One rigid part carries two legs of a toy spider and moves, always level, on two pivots. Datum: midway between the pivots, on the inner face; coordinates are outward, forward, up (mm).

- Pivots: 2.6 mm steel pins at 16 forward and 16 back; room for bearings from 0 to 4.8 outward.
- Front leg: its outer edge runs from (17.6, 25.0, 14.1) to (32.2, 32.8, −13.6).
- Rear leg: from (5.9, −24.0, 10.9) to (22.9, −35.4, −14.1).
- Both legs are hollow: a channel 3.5 wide under a 1.1 wall, with a cross rib 1.6 long and 0.8 high, 12 down that edge.
- An armour shell sits over the front arm on two saddles, 3.5 and 9.5 behind (11.4, 21.7, 7.5), heading 38° outward of forward; each is 2.2 long.
- Feet reach 58 below the pivots and may be held with 5.7 N fore and aft.
- See-through; 200,000 a year.

The pivots get all the width there is: barrels 4.8 mm long with 2.68 mm bores, since any play there shows about twelvefold at the feet, 58 mm below. Slim rails of 2.8 × 4 mm join them in an open frame, which keeps the frame light and even in wall. The arms and their gussets, up to about 5 mm thick, are not: they cool last and may show sinks or bubbles, so the mould should be gated at both gussets and packed long; the rails freeze too soon to feed one from the other.

From it one arm runs to each leg, enters the channel and follows it to 18.5 mm down the leg's edge, which is about 12.5 mm of channel in front and 11 mm at the rear. The arms are 3.4 mm wide, which leaves 0.1 for cement. A notch in each takes the leg's cross rib, so the rib carries the weight and the cement only holds it there. A 1 mm tooth on the front arm fits between the armour's saddles and places it.

A foot held during its push loads the arm's root with up to 5.7 × 65 = 370 N mm, which on the front arm is 290 of bending and 230 of twist. The foot also stands 29 mm further out than the root, which adds 5.7 × 29 = 165 N mm of sideways bending. The two bendings meet at the arm's edge with about 35 MPa, and the twist adds about 17 MPa of shear: √(35² + 3 × 17²) = 46 MPa at worst. The rear arm comes out much the same. Gussets spread it into the rails. Moulded clear polycarbonate yields near 60 MPa and bears this, though not a hard pull by hand.

The part in build123d (millimetres):

```python
"""Right outer beam, built as the left one and mirrored.

Coordinates are the whole toy's: x = 0 is its middle, z = 0 the ground, outward is -x and forward is -y.
The brief's datum lies at (-35.75, 0, 58).
"""

import math
from itertools import pairwise
from build123d import *

CRANK = 8
POST_Y = 2 * CRANK
AXIS_Z = 26  # height of the crank axis and the posts
BEAM_Z = AXIS_Z + 4 * CRANK  # height of the beam pivots while their feet push
LEFT, RIGHT = 1, -1
BANK_X = {"inner": 13.4, "outer": 27.4}  # inner face of each bank, the linkage that moves a beam; BEAM_LAYER counts from there
BEAM_LAYER = (8.35, 13.15)
EYE_D = 6
PIN_D = 2.6
GLUE = 0.1
PIN_PLAY = 0.08
LEAD = 0.3  # lead-in chamfer
DRAFT = 1
LEG_WALL, ARM = 1.1, 3.4
SHINS = {
    "short": {"spine": [(-15.8, 72.5), (0, 44.4), (0.9, 40), (-0.2, 29)], "seam": 39,
              "back": [(-2.8, 25), (-5, 25), (-11.8, 35.6), (-11.2, 39), (-14.2, 45.3), (-13.4, 51.8)],
              "tang": [(-0.2, 34), (-0.9, 28.2), (-2.2, 26), (-2.2, 23), (0, 22.6), (1, 19.8), (-0.9, 15.4), (-2.1, 14.5), (-1.2, 8), (-2.6, 8), (-4.8, 17), (-5.2, 30)]},
    "long": {"spine": [(-26.1, 86.3), (4.7, 47.8), (6.3, 43), (6.4, 33.3)], "seam": 42.5,
             "back": [(3.8, 28.6), (1.4, 28.6), (-6.2, 38), (-5.8, 42.5), (-12.6, 51.3), (-13.2, 58.6)],
             "tang": [(5.8, 38), (5.8, 32.5), (4.4, 29.8), (4.7, 25.6), (7.2, 25.2), (8.2, 23), (7.6, 18.6), (4, 16.6), (1.2, 8), (0, 8), (1.4, 20), (1.4, 34)]},
}
KNUCKLE = (-7.2, -6.45)  # where the beam's arm passes from thigh to shin, from the top of the spine
SADDLES, SADDLE_T, TOOTH_H = (-3.5, -9.5), 2.2, 1  # a thigh sits on its arm by two saddles, with the arm's tooth between them
KEY_DOWN, KEY_L, KEY_H, KEY_ANGLE = 12, 1.6, 0.8, 15  # a rib across the shin's channel lies in a notch of the arm, and carries the weight
LEGS = {  # bank, shin, foot x and y, azimuth from -y, tilt; thigh, its azimuth and tilt
    1: ("inner", "long", (42.2, -76.4), 25, 0, "finned", 18, 10),
    2: ("outer", "short", (69, -33.3), 62, 1.5, "finned", 38, 0),
    3: ("outer", "short", (65, 39.7), 124, 10, None, 0, 0),
    4: ("inner", "short", (27.2, 62.4), 176, 3, "rear", 175, 0),
}
BANK_LEGS = {bank: [leg for leg in LEGS if LEGS[leg][0] == bank] for bank in BANK_X}
RAIL_W, RAIL_H = 2.8, 4
KEEL, ARM_END = {"inner": 0, "outer": 1.8}, {"inner": 15, "outer": 18.5}  # an outer leg hangs on one arm, which is deeper by its keel and runs further down the shin
BEAM_X = {bank: x + BEAM_LAYER[0] + RAIL_W / 2 + 0.25 for bank, x in BANK_X.items()}
RAILS = {  # y and z
    "inner": [[(-POST_Y, BEAM_Z), (-9, 52.5), (POST_Y, 52.5)], [(-POST_Y, BEAM_Z), (-8, 60.5), (-3.5, 58.3), (POST_Y, 58.3)], [(POST_Y, BEAM_Z), (POST_Y, 52.5)]],
    "outer": [[(-POST_Y, BEAM_Z), (-9.5, 52.5), (9.5, 52.5), (POST_Y, BEAM_Z)], [(-POST_Y, BEAM_Z), (-11, 59), (8, 59), (12.5, 64), (16.5, 64), (20, 61)], [(-8, 52.5), (-8, 59)]],
}
ROOTS = {2: [(-13.5, 57), (-9, 53.5), (-7, 57), (-7, 61), (-9.4, 64.2), (-12, 61)], 3: [(17, 56.6), (22.4, 57.8), (22.4, 62.6), (19, 64), (17, 62)]}  # where the gussets of the outer arms stand on the beam


def polar(r, degrees, centre=(0, 0)):
    return centre[0] + r * math.cos(math.radians(degrees)), centre[1] + r * math.sin(math.radians(degrees))


def bearing(a, b):
    return math.degrees(math.atan2(b[1] - a[1], b[0] - a[0]))


def slope(height, degrees=DRAFT):
    return abs(height) * math.tan(math.radians(degrees))


def outline(points):
    """A flat face through the points, facing +z."""
    area = sum(a[0] * b[1] - a[1] * b[0] for a, b in zip(points, [*points[1:], points[0]]))
    return Face(Wire.make_polygon(points if area > 0 else points[::-1]))


def turned(*profile):
    """A solid of revolution about z from (radius, z) points."""
    with BuildPart() as part:
        revolve(Plane.XZ * outline(profile), axis=Axis.Z)
    return part.part


def barrel(d, z0, z1, waist):
    """A boss with draft both ways from its widest plane, and broken edges."""
    r0, r1, edge = d / 2 - slope(waist - z0), d / 2 - slope(z1 - waist), 0.2
    return turned((0, z0), (r0 - edge, z0), (r0, z0 + edge), (d / 2, waist), (r1, z1 - edge), (r1 - edge, z1), (0, z1))


def peg(d0, z0, d1, z1, lead=0):
    """A cone from z0 to z1, with a lead-in at its z1 end."""
    tip = [(d1 / 2, z1 - math.copysign(lead, z1 - z0)), (d1 / 2 - lead, z1)] if lead else [(d1 / 2, z1)]
    return turned((0, z0), (d0 / 2, z0), *tip, (0, z1))


def bore(d0, z0, d1, z1, blind=False, lead=LEAD):
    """A hole from z0 to z1, with a lead-in at each mouth."""
    step = math.copysign(lead, z1 - z0)
    end = [(d1 / 2, z1)] if blind else [(d1 / 2, z1 - step), (d1 / 2 + lead, z1)]
    return turned((0, z0), (d0 / 2 + lead, z0), (d0 / 2, z0 + step), *end, (0, z1))


def strut_blocks(points, wide=ARM, deep=ARM, edge=0.7, keel=0):
    """The corners of a strut's straights and bends; the keel adds depth below."""
    points = [Vector(p) for p in points]
    ways = [(b - a).normalized() for a, b in pairwise(points)]
    bends = [0, *[(max(wide, deep) / 2 + keel) * math.tan(math.radians(a.get_angle(b) / 2)) + 0.15 for a, b in pairwise(ways)], 0]
    section = [(i * (wide / 2 - u), j * (deep / 2 - v) - keel * (j < 0)) for i in (1, -1) for j in (1, -1) for u, v in ((0, edge), (edge, 0))]
    rings = []
    for (a, b), way, (start, end) in zip(pairwise(points), ways, pairwise(bends)):
        across = Vector(0, 0, 1).cross(way).normalized() if abs(way.Z) < 0.999 else Vector(1, 0, 0)
        rings += [[centre + across * u + way.cross(across) * v for u, v in section] for centre in (a + way * start, b - way * end)]
    return [a + b for a, b in pairwise(rings)]


def strut(points, wide, deep, edge):
    """A bar with chamfered edges and upright sides along a bent line."""
    with BuildPart() as part:
        add([ConvexPolyhedron(block, mode=Mode.PRIVATE) for block in strut_blocks(points, wide, deep, edge)])
    return part.part


def at_axis(y, z):
    """Puts a shape's z along x, through y and z."""
    return Location(Plane.YZ) * Pos(y, z)


def pin_eye(layer):
    return bore(PIN_D + PIN_PLAY, layer[1], PIN_D + PIN_PLAY, layer[0], blind=True)


def side_view(points, wide=20):
    with BuildPart() as part:
        extrude(Plane.XZ * outline(points), wide / 2, both=True)
    return part.part


def from_top(kind, *points):
    u, z = SHINS[kind]["spine"][0]
    return [(u + du, z + dz) for du, dz in points]


def under_spine(kind, down, depth):
    """u and z of a point so far down the shin's spine and so deep under it."""
    top, knee = SHINS[kind]["spine"][:2]
    return polar(depth, bearing(top, knee) - 90, polar(down, bearing(top, knee), top))


def shin_key(kind, room=0):
    """A wedge that points the way the shin goes on."""
    upper, lower = (under_spine(kind, KEY_DOWN + s * (KEY_L / 2 + room), LEG_WALL + KEY_H + room) for s in (-1, 1))
    return side_view([upper, lower, polar(2 * KEY_H, -KEY_ANGLE, lower), polar(2 * KEY_H, KEY_ANGLE, upper)], 2 * ARM)


def upright(origin, azimuth, tilt, side):
    """A leg's plane: turned so far outward from straight ahead, and tipped in itself."""
    return Pos(side * origin[0], origin[1], origin[2]) * Rot(0, 0, side * azimuth - 90) * Rot(0, -tilt, 0)


def point(place, u, z):
    return (place * Pos(u, 0, z)).position


def shin_place(leg, side=LEFT):
    _, _, tip, azimuth, tilt, *_ = LEGS[leg]
    return upright((*tip, slope(1.2, tilt)), azimuth, tilt, side)


def knuckle(leg):
    return point(shin_place(leg), *from_top(LEGS[leg][1], KNUCKLE)[0])


def thigh_place(leg, side=LEFT):
    return upright(tuple(knuckle(leg)), *LEGS[leg][6:], side)


def in_shin(leg, down, depth=LEG_WALL + GLUE + ARM / 2):
    return point(shin_place(leg), *under_spine(LEGS[leg][1], down, depth))


def shin_arm(leg):
    """The arm's line from the knuckle, level under the hip, and down the shin."""
    start, end = in_shin(leg, 0), in_shin(leg, ARM_END[LEGS[leg][0]])
    return [knuckle(leg), start + (end - start) * (start.Z - knuckle(leg).Z) / (start.Z - end.Z), end]


def thigh_arm(leg, start):
    return [point(thigh_place(leg), start, 0), *shin_arm(leg)]


def arms(bank):
    """The lines of the arms that carry the left beam's legs."""
    x = BEAM_X[bank]
    if bank == "outer":
        start, bend, end = shin_arm(3)
        return [thigh_arm(2, -11.5), [start + (bend - start).normalized() * 2.4, bend, end]]
    return [[(x, -POST_Y - 1, BEAM_Z + 1), (x, -31, 67.5), *thigh_arm(1, -12)],
            [(x, -POST_Y - 1, BEAM_Z - 1), (x, -26, 55.5), (x, -45, 55), point(shin_place(1), -18.8, 52.9), in_shin(1, 26, 2.3)],
            [(x, POST_Y + 1, BEAM_Z + 1), *thigh_arm(4, -11.5)],
            [(x, POST_Y, 52.5), (x, 25, 52.5), point(shin_place(4), -23, 53.8), in_shin(4, 20.4, 2.3)]]


def tooth(leg):
    """Its corners, on top of the arm between the thigh's saddles."""
    middle, half = sum(SADDLES) / 2, (SADDLES[0] - SADDLES[1] - SADDLE_T) / 2
    rows = [(half + 0.1, 0), (half, ARM / 2), (half - LEAD, ARM / 2 + TOOTH_H)]
    return [(thigh_place(leg) * Pos(middle + i * u, j * ARM / 4, z)).position for u, z in rows for i in (1, -1) for j in (1, -1)]


def arm_blocks(bank):
    """The corners of the convex blocks that make up a beam's arms."""
    lines = [strut_blocks(line, keel=KEEL[bank]) for line in arms(bank)]
    gussets = [[*blocks[0][:8], *[Vector(BEAM_X[bank] + s * RAIL_W / 2, y, z) for y, z in ROOTS[leg] for s in (1, -1)]] for leg, blocks in zip(BANK_LEGS[bank], lines) if leg in ROOTS]
    return [*[block for blocks in lines for block in blocks], *gussets, *[tooth(leg) for leg in BANK_LEGS[bank] if LEGS[leg][5]]]


bank = "outer"
side = RIGHT

layer = [BANK_X[bank] + x for x in BEAM_LAYER]
with BuildPart() as part:
    for rail in RAILS[bank]:
        add(strut([(BEAM_X[bank], y, z) for y, z in rail], RAIL_W, RAIL_H, 0.6))
    add([ConvexPolyhedron(block, mode=Mode.PRIVATE) for block in arm_blocks(bank)])
    add([shin_place(leg) * shin_key(LEGS[leg][1], GLUE / 2) for leg in BANK_LEGS[bank]], mode=Mode.SUBTRACT)
    for y in (-POST_Y, POST_Y):
        for end, way in zip(layer, (-1, 1)):  # faces for the link and the rivet's head
            add(at_axis(y, BEAM_Z) * peg(EYE_D + 1, end, EYE_D + 1.2, end + way * 2), mode=Mode.SUBTRACT)
        add(at_axis(y, BEAM_Z) * barrel(EYE_D, *layer, BEAM_X[bank]))
        add(at_axis(y, BEAM_Z) * pin_eye(layer), mode=Mode.SUBTRACT)
    if side == RIGHT:
        mirror(about=Plane.YZ, mode=Mode.REPLACE)

result = part.part
```
